This body carries a three-jaw gripper for chip-laden lathe cells, 200 a year. With z up from its underside, jaws 68.4 mm wide slide at 0, 120 and 240° out to 173 mm radius, on side ribs at z = 13.4, 21.4 and 29.4 (up to 104 N m each); carriers on the jaws pull racks at z = 63.5, which mesh with a pinion on 40 mm bore bearings and are backed by rollers on 9 mm pivots 60.5 mm out. A 99.6 mm hub takes 8 bar air at z = 41.5 through rings of 20.75 and 28.75 mm radius, a sheet 77.2 mm wide closes the underside, 45 mm covers close grease holes at 141 mm radius, a lid lies at z = 77.5, M8 robot bolts pass at 65 and 94 mm radius, three G1/8 ports face 180°, 4 mm round switches watch two jaws, and a 25 mm centre passage stays free.

The body must guide three jaws, distribute air and hold a gear train, so it has two storeys with an 11.5 mm floor between them. It is milled from 6061 plate from both sides, because 200 a year pays for no die and the guides need cutting anyway. Steel would weigh 2.9 times as much.

Each channel is 69 mm wide and 41.5 mm deep. Its grooves are 6 mm wide at the mouth and 7.2 mm deep, with 15° flanks that a saw can cut with the work tilted. Hard anodising gives them a wearing surface.

The gear room is 24.5 mm deep. A column left standing in it forms the 40 mm bearing journal, and a 28 mm bore through it is the centre passage.

Two ducts run through the floor from the port side and turn down to the hub's rings. Slots let the carriers through for the whole stroke. The two switch slots have lips 3.2 mm apart, which keep a 4 mm switch in.

The model, in CadQuery:

```python
"""Housing."""

from math import cos, hypot, radians, sin, sqrt, tan
import cadquery as cq


class Tap:
    def __init__(self, d, pitch, depth, drilled):
        self.d, self.pitch, self.depth, self.drilled = d, pitch, depth, drilled


LEAD = 0.5  # lead-in chamfer of bores, seats and shafts
BREAK = 0.3  # chamfer of small holes and edges
POINT = 140  # drill point angle
ARMS = (0, 120, 240)
HOLLOWS = (60, 180, 300)
PORT_SIDE = 180
ARM_L, ARM_W, NOSE_W, NOSE_ANGLE = 173, 140, 100, 30
BODY_H = 77.5
HOLLOW_R = 150
BEVEL_ANGLE = 30
BEVEL_W = (ARM_W - NOSE_W) / 2
BEVEL_H = BEVEL_W / tan(radians(BEVEL_ANGLE))
CHANNEL_W, ROOF_Z = 69, 41.5
HUB_ROOM_D, CENTRE_D = 100, 28
REBATE_W = 78
SENSOR_Y, SENSOR_FROM, SENSOR_DEPTH = 43, 43, 5.5
SENSOR_D, SENSOR_MOUTH = 4.2, 3.2  # C-slot for 4 mm round magnetic switches, which clamp against its lips
SENSOR_Z = SENSOR_DEPTH - SENSOR_D / 2
ENTRY_D, ENTRY_H = 4.3, 6  # the slot's round inner end
SENSOR_SLOTS = ((120, SENSOR_Y), (240, -SENSOR_Y))
AXIS_Z = 21.4
RIB_PITCH, FLANK_ANGLE = 8, 15
RIB_Z = [AXIS_Z + k * RIB_PITCH for k in (-1, 0, 1)]
GROOVE_MOUTH, GROOVE_DEPTH = 6, 7.2
BOLT_D, BOLT_SEAT_Z = 9, 45
INNER_BOLT_R, OUTER_BOLT_R = 65, 94
BOLT_WELL_D, WELL_SEAT_D, WELL_SEAT_H = 14.5, 16, 3
NICHE_W, NICHE_TAP_Z = 18, 14.5  # the same in all three hollows
NICHE_TAP, NICHE_SINK = Tap(5, 0.8, 7, 9.5), 0.8
PORT_FACE, PORT_Z, SPOT_D = 103, 61.5, 15
PORT_Y = {"A": -16, "B": 16, "S": 41}
PORT_TAP = Tap(9.73, 0.907, 10, 18)
PURGE_TAP = Tap(PORT_TAP.d, PORT_TAP.pitch, 11, 30)
DUCT_Y, DUCT_Z, DUCT_SPOT_D = 17.3, 45.7, 6.5
DUCT_TAP = Tap(6, 1, 10, 50)
DUCT_D = 4.8  # far half of each duct, cut by a 20 x d deep-hole drill that the near half guides
DROP_D, DROP_X = 4.2, 89  # from each port down to its duct
DROP_SEAT_D = 8
ROOM_L, ROOM_W, ROOM_R, ROOM_D = 166, 96, 12, 118
FLOOR_Z, TRACK_Z, TRACK_L, TRACK_W = 53, 50, 84, 28
COLUMN_D = 43
SLOT_GAP, POCKET_R = 1, 6
LID_TAP = Tap(5, 0.8, 11, 14)
LID_SCREW_ARM, LID_SCREW_R = (135, 58), 79.5
LID_DOWEL = (110, 59)
DOWEL_D = 4
DOWEL_IN = 6
DOWEL_UNDER = 1
DOWEL_SLIP, DOWEL_PRESS = 0.03, 0.02
COVER_T = 1.2
STROKE = 50
JAW_BACK = 38.5
STATIC_H = 1.15
GALLERY_R = {"A": 20.75, "B": 28.75}
FEED_D = 3.2
HUB_SCREW = (41.5, 9)
HUB_DOWEL = (41.5, -9)
FLOOR_TAP = Tap(5, 0.8, FLOOR_Z - ROOF_Z, FLOOR_Z - ROOF_Z)
MODULE = 1.5
PINION_TEETH = 48
PITCH_R = PINION_TEETH * MODULE / 2
MESH_Z = 63.5
MESHES = [a + 90 for a in ARMS]
MAIN_BORE = 40
MAIN_W = 7
WEB_T = 4.5
PINION_H = 2 * MAIN_W + WEB_T
PINION_Z = MESH_Z - PINION_H / 2
RACK_W = 12
RACK_FACE = PITCH_R - MODULE
RACK_BACK = RACK_FACE + RACK_W
IDLER_D = 28
IDLER_R = RACK_BACK + IDLER_D / 2
FLANGE_X = 141
FLANGE_D = 45
FLANGE_T = 5
FLANGE_SCREW_R = 17.5
FLANGE_FLAT, FLANGE_ANGLES, SERVICE_D = 17, (0, 130, 230), 25  # the flat clears the closed jaw
FLANGE_TAP = Tap(3, 0.5, FLOOR_Z - ROOF_Z - FLANGE_T, FLOOR_Z - ROOF_Z - FLANGE_T)
THROW = 1
PIVOT_D = 9
PIVOT_L = 3
CARRIER_FRONT = 65
CARRIER_X = (CARRIER_FRONT + JAW_BACK) / 2
FOOT_RIGHT = -14
FOOT_LEFT = 33
FOOT_CORNER, FOOT_ANGLE = 13, 30  # cut off, so that the slot in the roof clears an air duct


def turned(point, angle):
    """A point (x, y), turned about the gripper's centre."""
    c, s = cos(radians(angle)), sin(radians(angle))
    return (point[0] * c - point[1] * s, point[0] * s + point[1] * c)


def around(points, angles):
    return [turned(p, a) for a in angles for p in points]


INNER_BOLTS = around([(INNER_BOLT_R, 0)], HOLLOWS)
OUTER_BOLTS = around([(OUTER_BOLT_R, 0)], HOLLOWS)
LID_SCREWS = around([LID_SCREW_ARM, (LID_SCREW_ARM[0], -LID_SCREW_ARM[1])], ARMS) + around([(LID_SCREW_R, 0)], HOLLOWS)
LID_DOWELS = around([LID_DOWEL], ARMS[:2])
HUB_SCREWS = around([HUB_SCREW], HOLLOWS)
HUB_DOWELS = around([HUB_DOWEL], HOLLOWS[::2])
IDLER_SCREWS = around([(IDLER_R, -THROW)], MESHES)
FLANGES = around([(FLANGE_X, 0)], ARMS)
FLANGE_HOLES = around([(FLANGE_SCREW_R, 0)], FLANGE_ANGLES)
FLANGE_SCREWS = around([(FLANGE_X + x, y) for x, y in FLANGE_HOLES], ARMS)
DUCTS = {"A": -DUCT_Y, "B": DUCT_Y}
DROPS = [(-DROP_X, y) for y in DUCTS.values()]
RISERS = {k: (-sqrt(GALLERY_R[k] ** 2 - y ** 2), y) for k, y in DUCTS.items()}


def spun(profile):
    """The solid that a closed profile of (radius, z) sweeps about z."""
    return cq.Workplane("XZ").polyline(profile).close().revolve(360, (0, 0, 0), (0, 1, 0))


def point_length(d):
    return d / 2 / tan(radians(POINT / 2))


def tap_drill(tap):
    return round(tap.d - tap.pitch, 1)


def drilled(d, depth):
    """A drilled hole from z = 0 downward, with its point."""
    return spun([(0, 0), (d / 2, 0), (d / 2, -depth), (0, -depth - point_length(d))])


def tapped(tap):
    """A blind thread from z = 0 downward, and the core hole under it."""
    core = tap_drill(tap)
    return spun([(0, 0), (tap.d / 2, 0), (tap.d / 2, -tap.depth), (core / 2, -tap.depth),
                 (core / 2, -tap.drilled), (0, -tap.drilled - point_length(core))])


def seat(d, depth, lead=BREAK):
    """A flat-bottomed seat from z = 0 downward, with a lead-in."""
    return spun([(0, 0), (d / 2 + lead, 0), (d / 2, -lead), (d / 2, -depth), (0, -depth)])


def countersink(d, lead=BREAK):
    """The chamfer round a hole's mouth at z = 0."""
    return spun([(0, 0), (d / 2 + lead, 0), (d / 2 - lead, -2 * lead), (0, -2 * lead)])


def dowel_hole(d=DOWEL_D - DOWEL_PRESS, depth=DOWEL_IN):
    """A blind reamed hole from z = 0 downward, and the drilled hole under it."""
    return seat(d, depth).union(drilled(round(d - 0.1, 1), depth + DOWEL_UNDER))


def from_above(points, z):
    return [cq.Location((x, y, z)) for x, y in points]


def from_below(points, z):
    return [cq.Location((x, y, z), (1, 0, 0), 180) for x, y in points]


def about_centre(angle):
    return cq.Location((0, 0, 0), (0, 0, 1), angle)


def from_side(angle, out, across, z):
    """A place on an upright face that looks toward angle; its z points out of the metal."""
    return about_centre(angle) * cq.Location((out, across, z), (0, 1, 0), 90)


def placed(cutter, places):
    """Copies of a cutter, one at each place."""
    return cq.Workplane().newObject([cutter.val().moved(place) for place in places])


def cylinders(d, points, z, height):
    return cq.Workplane(origin=(0, 0, z)).pushPoints(points).circle(d / 2).extrude(height)


def off_centre(edge):
    """An upright edge's distance from the gripper's centre."""
    return hypot(edge.Center().x, edge.Center().y)


def star(length, width):
    """The corners of three arms."""
    return around([(length, -width / 2), (length, width / 2), (width / 2 / tan(radians(60)), width / 2)], ARMS)


def outline():
    """The corners of housing and lid from above."""
    nose_l = BEVEL_W / tan(radians(NOSE_ANGLE))
    return around([(ARM_L - nose_l, -ARM_W / 2), (ARM_L, -NOSE_W / 2), (ARM_L, NOSE_W / 2),
                   (ARM_L - nose_l, ARM_W / 2), (ARM_W / 2 / tan(radians(60)), ARM_W / 2)], ARMS)


def rib_half(y):
    """Half the height of a guide groove at y from the arm's middle."""
    return GROOVE_MOUTH / 2 - (y - CHANNEL_W / 2) * tan(radians(FLANK_ANGLE))


def guide_section(z0, z1, flank):
    """A ribbed section (y, z) from z0 to z1; flank lists (y, half height) from a rib's root to its tip."""
    side = [(flank[0][0], z0)]
    for z in RIB_Z:
        side += [(y, z - half) for y, half in flank] + [(y, z + half) for y, half in reversed(flank)]
    side.append((flank[0][0], z1))
    return side + [(-y, z) for y, z in reversed(side)]


GROOVE_FLANK = [(y, rib_half(y)) for y in (CHANNEL_W / 2, CHANNEL_W / 2 + GROOVE_DEPTH)]


def gear_room():
    height = BODY_H - FLOOR_Z
    return (
        cq.Workplane(origin=(0, 0, FLOOR_Z))
        .polyline(star(ROOM_L, ROOM_W)).close().extrude(height)
        .edges("|Z").filter(lambda e: off_centre(e) > ROOM_D / 2).fillet(ROOM_R)
        .union(cylinders(ROOM_D, [(0, 0)], FLOOR_Z, height))
        .cut(cylinders(COLUMN_D, [(0, 0)], FLOOR_Z, height))
    )


def track():
    """The lower floor over which a carrier's bridge runs."""
    return (
        cq.Workplane(origin=(CARRIER_X + STROKE / 2, (ROOM_W - TRACK_W) / 2, TRACK_Z))
        .rect(TRACK_L, TRACK_W).extrude(FLOOR_Z - TRACK_Z)
        .edges("|Z").fillet(POCKET_R)
    )


def carrier_slot():
    """The area that a carrier's foot sweeps, with a gap round it."""
    corner = [(JAW_BACK + FOOT_CORNER * tan(radians(FOOT_ANGLE)), FOOT_LEFT), (JAW_BACK, FOOT_LEFT - FOOT_CORNER)]
    front = CARRIER_FRONT + STROKE
    return (
        cq.Workplane(origin=(0, 0, ROOF_Z))
        .polyline([(JAW_BACK, FOOT_RIGHT), (front, FOOT_RIGHT), (front, FOOT_LEFT), *corner]).close()
        .offset2D(SLOT_GAP, "intersection")
        .extrude(FLOOR_Z - ROOF_Z)
        .edges("|Z").fillet(POCKET_R)
    )


def flange_seat():
    """The seat of a service cover."""
    half = sqrt((FLANGE_D / 2) ** 2 - FLANGE_FLAT ** 2)
    return (
        cq.Workplane(origin=(FLANGE_X, 0, ROOF_Z))
        .moveTo(-FLANGE_FLAT, -half)
        .threePointArc((FLANGE_D / 2, 0), (-FLANGE_FLAT, half))
        .close()
        .extrude(FLANGE_T)
        .edges("|Z").fillet(POCKET_R)
    )


def niche_places():
    return [from_side(a, OUTER_BOLT_R - NICHE_W / 2 + LEAD, 0, NICHE_TAP_Z) for a in HOLLOWS]


def port_place(y, z):
    return from_side(PORT_SIDE, PORT_FACE, -y, z)


def sensor_slot():
    """A C-slot that starts at the origin and runs out along +x; its lips lean like the guide's flanks."""
    y, z = turned((SENSOR_D / 2, 0), -FLANK_ANGLE)
    lip = (y - SENSOR_MOUTH / 2) / tan(radians(FLANK_ANGLE))
    side = [(SENSOR_MOUTH / 2, 0), (SENSOR_MOUTH / 2, SENSOR_Z + z - lip), (y, SENSOR_Z + z)]
    lips = [(-y, z) for y, z in reversed(side)] + side
    return (
        cq.Workplane("YZ")
        .polyline(lips).threePointArc((0, SENSOR_DEPTH), lips[0]).close()
        .extrude(ARM_L - SENSOR_FROM)
        .union(cylinders(ENTRY_D, [(0, 0)], 0, ENTRY_H))
    )


AT_ARMS = [about_centre(a) for a in ARMS]

# Star with a bevel under its flanks and tapered noses
housing = (
    cq.Workplane()
    .polyline(outline()).close().extrude(BODY_H)
    .edges("|Z").filter(lambda e: off_centre(e) < ARM_W).fillet(HOLLOW_R)
)
hollow_x = (HOLLOW_R + ARM_W / 2) / tan(radians(60))  # where an arm's straight flanks begin
hollow_centre = (HOLLOW_R + ARM_W / 2) / sin(radians(60))
flank_bevels = (
    cq.Workplane("YZ", origin=(hollow_x, 0, 0))
    .polyline([(NOSE_W / 2, 0), (NOSE_W / 2 + 2 * BEVEL_W, 0), (NOSE_W / 2 + 2 * BEVEL_W, 2 * BEVEL_H)]).close()
    .extrude(ARM_L)
    .mirror("XZ", union=True)
)
hollow_bevel = (
    cq.Workplane("XZ")
    .polyline([(HOLLOW_R + BEVEL_W, 0), (HOLLOW_R - BEVEL_W, 0), (HOLLOW_R - BEVEL_W, 2 * BEVEL_H)]).close()
    .revolve(60, (0, 0, 0), (0, 1, 0))
)
housing = housing.cut(
    placed(hollow_bevel, [about_centre(a) * cq.Location((hollow_centre, 0, 0), (0, 0, 1), 150) for a in HOLLOWS])
)
housing = housing.cut(placed(flank_bevels, AT_ARMS))

# Jaw channels, room for the hub, rebate for the cover
channel = cq.Workplane("YZ").polyline(guide_section(0, ROOF_Z, GROOVE_FLANK)).close().extrude(ARM_L)
for place in AT_ARMS:
    housing = housing.cut(placed(channel, [place]))
housing = housing.cut(cylinders(HUB_ROOM_D, [(0, 0)], 0, ROOF_Z))
housing = housing.cut(cq.Workplane().polyline(star(ARM_L, REBATE_W)).close().extrude(COVER_T))

# Gear room round the centre column, whose journal carries the pinion
housing = housing.cut(gear_room())
journal = MAIN_BORE / 2
housing = housing.cut(
    spun([(journal, PINION_Z), (PITCH_R, PINION_Z), (PITCH_R, BODY_H), (journal - LEAD, BODY_H), (journal, BODY_H - LEAD)])
)
housing = housing.cut(cylinders(CENTRE_D, [(0, 0)], 0, BODY_H))

# Tracks and slots for the carriers
housing = housing.cut(placed(track(), AT_ARMS))
housing = housing.cut(placed(carrier_slot(), AT_ARMS))

# Seats of the service covers and eccentrics; threads and dowel holes for them, the hub and the lid
housing = housing.cut(placed(flange_seat(), AT_ARMS))
housing = housing.cut(placed(seat(PIVOT_D, PIVOT_L), from_above(IDLER_SCREWS, FLOOR_Z)))
for d, points in ((SERVICE_D, FLANGES), (FLANGE_TAP.d, FLANGE_SCREWS),
                  (FLOOR_TAP.d, HUB_SCREWS + IDLER_SCREWS), (DOWEL_D + DOWEL_SLIP, HUB_DOWELS)):
    housing = housing.cut(cylinders(d, points, ROOF_Z, FLOOR_Z - ROOF_Z))
housing = housing.cut(placed(tapped(LID_TAP), from_above(LID_SCREWS, BODY_H)))
housing = housing.cut(placed(dowel_hole(), from_above(LID_DOWELS, BODY_H)))

# Mounting bolts: three in wells, three in niches
housing = housing.cut(cylinders(BOLT_D, INNER_BOLTS + OUTER_BOLTS, 0, BODY_H))
housing = housing.cut(cylinders(BOLT_WELL_D, INNER_BOLTS, 0, BOLT_SEAT_Z))
housing = housing.cut(
    cq.Workplane()
    .polarArray(OUTER_BOLT_R + NICHE_W / 2, HOLLOWS[0], 360, len(HOLLOWS))
    .slot2D(2 * NICHE_W, NICHE_W)
    .extrude(BOLT_SEAT_Z)
)
housing = housing.cut(placed(seat(WELL_SEAT_D, WELL_SEAT_H), from_below(INNER_BOLTS, 0)))
housing = housing.cut(placed(countersink(BOLT_WELL_D), from_below(INNER_BOLTS, WELL_SEAT_H)))
housing = housing.cut(placed(countersink(BOLT_D), from_below(OUTER_BOLTS, BOLT_SEAT_Z)))
housing = housing.cut(placed(tapped(NICHE_TAP), niche_places()))
housing = housing.cut(placed(countersink(NICHE_TAP.d, NICHE_SINK), niche_places()))

# Sensor slots
for angle, y in SENSOR_SLOTS:
    housing = housing.cut(placed(sensor_slot(), [about_centre(angle) * cq.Location((SENSOR_FROM, y, 0))]))

# Ports, drops, ducts and risers to the hub's galleries
mouths = [(y, PORT_Z, SPOT_D, PURGE_TAP if port == "S" else PORT_TAP) for port, y in PORT_Y.items()]
mouths += [(y, DUCT_Z, DUCT_SPOT_D, DUCT_TAP) for y in DUCTS.values()]
for y, z, spot_d, tap in mouths:
    housing = housing.cut(placed(cylinders(spot_d, [(0, 0)], 0, SPOT_D), [port_place(y, z)]))
    housing = housing.cut(placed(tapped(tap), [port_place(y, z)]))
housing = housing.cut(placed(countersink(PURGE_TAP.d, LEAD), [port_place(PORT_Y["S"], PORT_Z)]))
for x, y in RISERS.values():
    housing = housing.cut(placed(drilled(DUCT_D, PORT_FACE + x), [port_place(y, DUCT_Z)]))
housing = housing.cut(placed(drilled(FEED_D, DUCT_Z - ROOF_Z), from_below(RISERS.values(), ROOF_Z)))
housing = housing.cut(placed(drilled(DROP_D, BODY_H - DUCT_Z), from_above(DROPS, BODY_H)))
housing = housing.cut(cylinders(DROP_SEAT_D, DROPS, BODY_H - STATIC_H, STATIC_H))

result = housing
```
